Inside a robot's wrist, this rotating piece links a small bevel gear to a spur train. Take the bevel gear's apex as zero, along the shaft.

The bevel gear's hub runs from 16.5 to 37. It has an 18 mm involute spline up to 34, module 0.8, with 20 teeth and a pressure angle of 20°, then a plain 18 mm bore. A 0.5 shim of 18 bore lies behind it. Two 20 x 42 x 12 bearings sit at 37.5 to 49.5 and 68 to 80, with a loose spacer between their inner rings. Beyond them the piece meshes with a 32-tooth gear of module 2, 56 mm away, whose teeth lie from 81 to 97. A cover closes the space at 101, and the room round the gear has a radius of 34.

Peak torque is 30 N m in both directions, at up to 2,600 rpm in grease. Each robot has two, so we need 6,000 a year.

A separate gear on this shaft would need a second spline and another clamp, in a space that ends 4 mm past the teeth. So gear and shaft are one piece, 80 long, turned and hobbed from tempered 42CrMo4.

The 56 mm distance leaves 24 teeth, 52 across the tips. At 30 N m they carry 1,250 N on a 16 mm face, about 115 MPa in bending. Only these teeth are induction-hardened. The spline stays tough and keeps its size.

The journal is ground a few microns over 20, for a firm grip on both inner rings, and a 26 mm collar stops the outer one. At the bevel end a short land centres the shim and the gear's hub. Before it a 14 mm neck lets the hob run out. An M6 thread in the end draws the bevel gear home. The neck is the weakest section, at about 58 MPa in torsion.

The part in CadQuery (millimetres):

```python
"""Transfer gear. z runs from the shaft's bevel end, 17 from the bevel gear's apex, toward the spur teeth."""

import math
import cadquery as cq

PLAY = 0.04  # off a spigot or a pin that slides into its bore
RING_TIGHT = 0.006  # a bearing's k5 journal is so much over its size, and its K7 seat so much under
SHIM = 0.5  # picked from 0.3 to 0.7 when the gears are set
BEARINGS = {"6004": (20, 42, 12)}
SPLINE_TIP, SPLINE_NECK = -0.2, -4
SPLINE_MODULE, SPLINE_PLAY, RUN_OUT = 0.8, 0.06, 8.5
SPLINE_SIZE, SPLINE_TEETH, SPLINE_SHIFT = 18, 20, 0.125

BACKLASH = 0.04
MITRE_TOE, SMALL_HEEL = 16.5, 37
SIDE_FLOOR = -78
SHAFT_TIP = MITRE_TOE + 0.5
SMALL_BACK = SMALL_HEEL + SHIM
SMALL_LAND = (SPLINE_SIZE - PLAY, 3)
BEARING_WIDTH = BEARINGS["6004"][2]
OUTER_BEARING = 2 - SIDE_FLOOR - BEARING_WIDTH
SPACER_LONG = OUTER_BEARING - SMALL_BACK - BEARING_WIDTH
MODULE, TEETH, WIDTH = 2, 24, 16
EDGE = 0.5


def polar(radius, angle):
    return radius * math.cos(math.radians(angle)), radius * math.sin(math.radians(angle))


def flank(module, teeth, backlash, shift=0, depths=(1.25, 1)):
    """An involute flank from root to tip: radius, and degrees from the tooth's middle."""
    pitch, pressure = module * teeth / 2, math.radians(20)
    base, root, tip = pitch * math.cos(pressure), pitch + (shift - depths[0]) * module, pitch + (shift + depths[1]) * module

    def half(radius):
        slope = math.acos(min(1, base / radius))
        return math.degrees(((math.pi / 2 + 2 * shift * math.tan(pressure)) * module - backlash) / (2 * pitch) + math.tan(pressure) - pressure - math.tan(slope) + slope)

    return [(r, half(r)) for r in (root, base, (base + tip) / 2, tip)]


def cut_teeth(body, module, teeth, shift, backlash, start, end):
    """Cuts the gaps between the teeth."""
    side, pitch, overrun = flank(module, teeth, backlash, shift, (1.25, 1.05)), 360 / teeth, 0.2
    lower, upper = [polar(r, a) for r, a in side], [polar(r, pitch - a) for r, a in side]
    gap = (
        cq.Workplane("XY", origin=(0, 0, start - overrun))
        .moveTo(*lower[0])
        .lineTo(*lower[1])
        .threePointArc(lower[2], lower[3])
        .lineTo(*polar(side[-1][0] + 1, pitch / 2))
        .lineTo(*upper[3])
        .threePointArc(upper[2], upper[1])
        .lineTo(*upper[0])
        .close()
        .extrude(end - start + 2 * overrun)
        .val()
    )
    gaps = cq.Workplane("XY").polarArray(0, 0, 360, teeth).eachpoint(lambda loc: gap.moved(loc))
    return body.cut(gaps)


# radii of the steps, and the levels where they end
spline_r, neck_r = (SPLINE_SIZE + SPLINE_TIP) / 2, (SPLINE_SIZE + SPLINE_NECK) / 2
land_r, journal_r = SMALL_LAND[0] / 2, (BEARINGS["6004"][0] + RING_TIGHT) / 2
collar_r, tip_r = 13, MODULE * (TEETH + 2) / 2
neck_end = SMALL_BACK - SMALL_LAND[1] - SHAFT_TIP
spline_end = neck_end - RUN_OUT
land_end = neck_end + SMALL_LAND[1] + 0.5
journal_end = land_end + SPACER_LONG + 2 * BEARING_WIDTH - 0.5
face = journal_end + 1
length = face + WIDTH

# the low shoulders get smaller chamfers
journal_edge = 0.45 * (journal_r - land_r)
collar_edge = 0.45 * (face - journal_end)

blank = (
    cq.Workplane("XZ")
    .polyline([
        (0, 0),
        (spline_r - EDGE, 0), (spline_r, EDGE),
        (spline_r, spline_end - EDGE), (spline_r - EDGE, spline_end),
        (neck_r, spline_end), (neck_r, neck_end),
        (land_r - EDGE, neck_end), (land_r, neck_end + EDGE),
        (land_r, land_end),
        (journal_r - journal_edge, land_end), (journal_r, land_end + journal_edge),
        (journal_r, journal_end),
        (collar_r - collar_edge, journal_end), (collar_r, journal_end + collar_edge),
        (collar_r, face),
        (tip_r - EDGE, face), (tip_r, face + EDGE),
        (tip_r, length - EDGE), (tip_r - EDGE, length),
        (0, length),
    ])
    .close()
    .revolve(360, (0, 0, 0), (0, 1, 0))
)

# M6 thread for the end bolt, with its tapping drill
thread_d, drill_d, thread_deep, drill_deep = 6, 5, 14.5, 16.5
end_hole = (
    cq.Workplane("XZ")
    .polyline([
        (0, 0),
        (thread_d / 2, 0), (thread_d / 2, thread_deep),
        (drill_d / 2, thread_deep), (drill_d / 2, drill_deep),
        (0, drill_deep + drill_d / 2 / math.tan(math.radians(70))),
    ])
    .close()
    .revolve(360, (0, 0, 0), (0, 1, 0))
)

part = cut_teeth(blank, SPLINE_MODULE, SPLINE_TEETH, SPLINE_SHIFT, SPLINE_PLAY, 0, spline_end)
part = part.cut(end_hole)
part = cut_teeth(part, MODULE, TEETH, 0, BACKLASH * MODULE, face, length)

result = part
```
